- Holds one end of a pool cleaner's lifting handle, lets it shift fore and aft, and houses the lock.
- Datum: middle of the mounting plane; x fore and aft, y up, z outward. Millimetres.
- Mounting wall: flat for 142 in x, with M5 screws from behind at (±33, 22.5) and (0, -19). A plain 1 mm plate lies on it and closes the bracket's back; the plate's outer face is the mounting plane.
- Handle pin: 8 across, its 14 head captive inside. It travels to x ±50 at y 10. The handle's arm starts at z 20.5 and holds the pin in a bore 25.5 long. A tube joins it stiffly to the arm at the handle's other end.
- Lock slide: bar 80 long and 11.9 thick, y -4 to 11.5, moving down 9.5. A 12 wide stem at x -32 leads out below to a thumb pad.
- Two 7 mm springs under the bar, at x -16 and 22, reach down to y -27.3.
- Lift: 225 N upward on the pin, centred 33 out from the mounting plane.
- Sun, chlorinated water.
- 3,000 a year.

The bracket is a shallow box, open at the back, so that pin, slide and springs drop in before it goes on the wall. ASA suits the sun, and injection moulding forms guides and pockets in one shot, parted along the open back.

It measures 134 x 60 mm and is 15 mm deep, with 2.5 mm walls. A raised field brings the front to 3.3 mm at the slot. There the pin bears with 225 / (8 x 3.3) = 8.5 MPa on average. The load sits 19 mm further out, so the pin also tips and presses harder on the slot's edges. The slot can't hold it level alone: its outer edge would take 225 x 20.5 / 3.3 = 1,400 N, over 100 MPa even if spread over half the slot's depth, and ASA yields at about 45 MPa. The arm's 25.5 mm bore and the handle's tube must keep the pin level; this needs a lifting test. The slot is 8.6 mm high, so the 14 mm head can't pull through. But its play lets the head of a lifted pin reach y 17.3, and fully round upper bosses would come down to y 17.2, so the head would catch them as it passes. Their undersides are therefore flat, at y 17.8 by the open back, which leaves 1.8 mm of wall below the insert holes. Draft brings the flats down to y 17.67 at the front wall, still 0.37 mm clear of the head.

Ribs guide the bar's ends and form pockets for the springs, which stand on the lower wall. A notch in that wall passes the stem, and the raised field arches clear of the thumb.

The load tips the bracket about its top edge. The lower screw then holds about 225 x 14 / 49 = 64 N while the arm keeps the pin level, and at most 225 x 33 / 49 = 150 N if the bracket took all the tipping, so all three bosses are bored to 5.8 mm for metal thread inserts.

The model, in CadQuery:

```python
"""Handle bracket."""

import math
import cadquery as cq

DRAFT = 1
SEAT_DRAFT = 0.6
BRACKET_SIZE = (134, 60)
BRACKET_R = 25
BRACKET_DEPTH = 15
BRACKET_WALL = 2.5
FIELD_INSET, FIELD_RISE, ARCH_R = 5, 0.8, 29  # the bracket's raised face, and its arch over the thumb pad
INSERT_HOLE = 5.8
BRACKET_SCREWS = ((-33, 22.5), (33, 22.5), (0, -19))
BOSS_FLAT = 17.8  # underside of the upper bosses, at the open back
SLOT_RISE = 10
SLOT_HALF = 50
PIN_D = 8
LOCK_HALF, LOCK_STROKE, LOCK_FOOT, LOCK_SPRINGS = 40, 9.5, -4, (-16, 22)
STEM_Y = -32
STEM_WIDTH = 12
SPRING_D = 7
SIGNS = (-1, 1)


def tan(degrees):
    return math.tan(math.radians(degrees))


def rounded_box(inset):
    """The bracket's outline, drawn in by the inset."""
    return (
        cq.Sketch()
        .rect(BRACKET_SIZE[0] - 2 * inset, BRACKET_SIZE[1] - 2 * inset)
        .vertices()
        .fillet(BRACKET_R - inset)
    )


def bracket_form(wall):
    return (
        cq.Workplane("XY")
        .placeSketch(rounded_box(wall))
        .extrude(BRACKET_DEPTH - wall, taper=DRAFT)
        .faces(">Z")
        .edges()
        .fillet(3.5 - wall)
    )


def bracket_moulding():
    """Its open back, against the back plate, is z = 0."""
    floor, room = -BRACKET_SIZE[1] / 2, BRACKET_DEPTH - BRACKET_WALL

    arch = cq.Solid.makeCone(
        ARCH_R, ARCH_R + FIELD_RISE * tan(20), FIELD_RISE, cq.Vector(STEM_Y, floor, BRACKET_DEPTH)
    )
    field = (
        cq.Workplane("XY", origin=(0, 0, BRACKET_DEPTH))
        .placeSketch(rounded_box(FIELD_INSET))
        .extrude(FIELD_RISE, taper=20)
        .cut(cq.Workplane(obj=arch))
    )

    boss_length = room + 0.5
    boss = cq.Solid.makeCone(10.4 / 2, 10.4 / 2 + boss_length * tan(SEAT_DRAFT), boss_length)
    bosses = cq.Workplane("XY").pushPoints(BRACKET_SCREWS).eachpoint(lambda loc: boss.moved(loc), True)

    # flats under the upper bosses, which let the pin's head pass
    flats = (
        cq.Workplane("XY")
        .pushPoints([(x, BOSS_FLAT - 1) for x, _ in BRACKET_SCREWS[:2]])
        .rect(10, 2)
        .extrude(room, taper=SEAT_DRAFT)
    )

    # guides of the lock slide
    guide_foot = LOCK_FOOT - LOCK_STROKE
    guides = (
        cq.Workplane("XY", origin=(0, 0, room))
        .pushPoints([(s * (LOCK_HALF + 1.3), (guide_foot + 2) / 2) for s in SIGNS])
        .rect(2, 2 - guide_foot)
        .extrude(0.5 - room, taper=SEAT_DRAFT)
    )

    # spring pockets
    pockets = (
        cq.Workplane("XY", origin=(0, 0, room))
        .pushPoints([(x + s * (SPRING_D / 2 + 1.2), floor + 6.25) for x in LOCK_SPRINGS for s in SIGNS])
        .rect(1.8, 9.5)
        .extrude(0.5 - room, taper=SEAT_DRAFT)
    )

    slot = (
        cq.Workplane("XY", origin=(0, SLOT_RISE, room))
        .slot2D(2 * SLOT_HALF + PIN_D + 0.4, PIN_D + 0.6)
        .extrude(BRACKET_WALL + FIELD_RISE)
    )
    stem = (
        cq.Workplane("XY", origin=(STEM_Y, floor + 2, 0))
        .rect(STEM_WIDTH + 0.8, 8)
        .extrude(room - 0.1, taper=DRAFT)
    )

    return (
        bracket_form(0)
        .cut(bracket_form(BRACKET_WALL))
        .union(field)
        .union(bosses)
        .cut(flats)
        .union(guides)
        .union(pockets)
        .cut(slot)
        .cut(stem)
    )


insert_holes = (
    cq.Workplane("XY")
    .pushPoints(BRACKET_SCREWS)
    .circle(INSERT_HOLE / 2)
    .extrude(BRACKET_DEPTH + FIELD_RISE)
)

result = bracket_moulding().cut(insert_holes)
```
